- This screw throttles the air that leaves an end cushion of a pneumatic cylinder. A fitter sets it from outside with a 3 mm hexagon key, over five turns.
- All depths are from the cover's face, down the seat's axis.
- Bore 8 mm to 12 mm deep; thread M6 × 0.5 from 12 to 21.5; chamber 5.5 mm wide to 26; there a 3 mm orifice begins, whose edge is the valve seat.
- A snap ring of 0.8 mm wire at 1.8 mm must stop the screw from coming out. Lead-ins for the seals end at 3.35 mm.
- Seals: an O-ring 5.5 × 1.5 against air, and one 6.5 × 1 above it against dirt. Both must stay on the plain bore at every setting.
- Pressure up to 12 bar, about 60 N outward; setting torque 0.5 N m at most; hosed with water.
- Needed: 400 a year.

Five turns of 0.5 mm pitch are 2.5 mm of lift. The snap ring's underside is at 2.2 mm, so the head sits at 4.7 mm when shut.

The cone narrows from 4 to 2 mm over 5 mm and closes where it is 3 mm wide. The first turn opens about 0.9 mm² and all five about 3.9 mm², which makes the setting fine.

The 7.9 mm head is 6.6 mm long and holds both O-ring grooves. Fully open, the upper groove starts at 3.4 mm, just below the lead-in. The 8 mm thread then still has about 6 mm engaged.

Stainless 303 resists the washing and cuts cleanly. Cone, thread and grooves are turned in one chucking, so the cone runs true to the thread. The key socket is drilled and broached 2.5 mm deep.

CAD program (FreeCAD, mm):

```python
"""Cushion needle, tip down. The top of its head is at z = 0, which lies 4.7 mm below the cover's face when shut."""

import math
import FreeCAD as App
import Part
from FreeCAD import Vector

DRILL_ANGLE = 140
M6_FINE = (6, 0.5, 5.5)
RING_GROOVE_W = 2
BYPASS_D = 3
NEEDLE_BORE = 8
NEEDLE_SEAT_AT = 26
CLIP_WIRE = 0.8
CLIP_AT = 1.8
NEEDLE_PLAY, NEEDLE_HEAD_L, NEEDLE_EDGE = 0.1, 6.6, 0.2
NEEDLE_SOCKET, NEEDLE_SOCKET_DEPTH, NEEDLE_PILOT_DEPTH = 3, 2.5, 3.5
SCRAPER_RING, SCRAPER_AT, SCRAPER_GROOVE_W = (6.5, 1), 1.2, 1.4
NEEDLE_RING, NEEDLE_RING_AT = (5.5, 1.5), 3.6
NEEDLE_RELIEF_D, NEEDLE_RELIEF_W, NEEDLE_THREAD_L = 5.2, 1.4, 8  # one diameter stays engaged when fully open
NEEDLE_STEM_D, NEEDLE_TIP_D, NEEDLE_CONE_L = 4, 2, 5
NEEDLE_TURNS = 5
NEEDLE_SHUT = CLIP_AT + CLIP_WIRE / 2 + NEEDLE_TURNS * M6_FINE[1]
NEEDLE_THREAD_AT = NEEDLE_HEAD_L + NEEDLE_RELIEF_W
NEEDLE_L = NEEDLE_SEAT_AT - NEEDLE_SHUT + NEEDLE_CONE_L * (BYPASS_D - NEEDLE_TIP_D) / (NEEDLE_STEM_D - NEEDLE_TIP_D)


def tan(degrees):
    return math.tan(math.radians(degrees))


def drill_point(d):
    return d / 2 / tan(DRILL_ANGLE / 2)


def half_section(*points):
    """Half of a round piece's section, as (diameter, z)."""
    corners = [Vector(d / 2, 0, z) for d, z in points]
    return Part.Face(Part.makePolygon(corners + corners[:1]))


def round_cut(*points):
    """A stepped hole from z = 0 down, as (diameter, depth)."""
    last_d, last_depth = points[-1]
    flat_floor = [(0, -last_depth)] if last_d else []
    section = half_section((0, 0), *[(d, -depth) for d, depth in points], *flat_floor)
    return section.revolve(Vector(0, 0, 0), Vector(0, 0, 1), 360)


def groove(root, outside, at, width):
    """The ring that a groove takes out, from z = at up."""
    base = Vector(0, 0, at)
    return Part.makeCylinder(outside / 2, width, base).cut(Part.makeCylinder(root / 2, width, base))


head, d = NEEDLE_BORE - NEEDLE_PLAY, M6_FINE[0]
thread_end, run_out = NEEDLE_THREAD_AT + NEEDLE_THREAD_L, (d - NEEDLE_RELIEF_D) / 2
section = half_section((0, 0), (head - 2 * NEEDLE_EDGE, 0), (head, -NEEDLE_EDGE), (head, NEEDLE_EDGE - NEEDLE_HEAD_L), (head - 2 * NEEDLE_EDGE, -NEEDLE_HEAD_L),
                       (d, -NEEDLE_HEAD_L), (d, run_out - thread_end), (NEEDLE_RELIEF_D, -thread_end), (NEEDLE_STEM_D, -thread_end),
                       (NEEDLE_STEM_D, NEEDLE_CONE_L - NEEDLE_L), (NEEDLE_TIP_D, -NEEDLE_L), (0, -NEEDLE_L))
needle = section.revolve(Vector(0, 0, 0), Vector(0, 0, 1), 360)
needle = needle.cut(groove(SCRAPER_RING[0], NEEDLE_BORE, -SCRAPER_AT - SCRAPER_GROOVE_W, SCRAPER_GROOVE_W))
needle = needle.cut(groove(NEEDLE_RING[0], NEEDLE_BORE, -NEEDLE_RING_AT - RING_GROOVE_W, RING_GROOVE_W))
needle = needle.cut(groove(NEEDLE_RELIEF_D, NEEDLE_BORE, -NEEDLE_THREAD_AT, NEEDLE_RELIEF_W))
needle = needle.cut(round_cut((NEEDLE_SOCKET, 0), (NEEDLE_SOCKET, NEEDLE_PILOT_DEPTH), (0, NEEDLE_PILOT_DEPTH + drill_point(NEEDLE_SOCKET))))

corner_r = NEEDLE_SOCKET / 2 / math.cos(math.radians(30))
corners = [Vector(corner_r * math.cos(math.radians(60 * i)), corner_r * math.sin(math.radians(60 * i)), 0) for i in range(6)]
hexagon = Part.Face(Part.makePolygon(corners + corners[:1]))
needle = needle.cut(hexagon.extrude(Vector(0, 0, -NEEDLE_SOCKET_DEPTH)))

result = needle.removeSplitter()
Part.show(result)
```
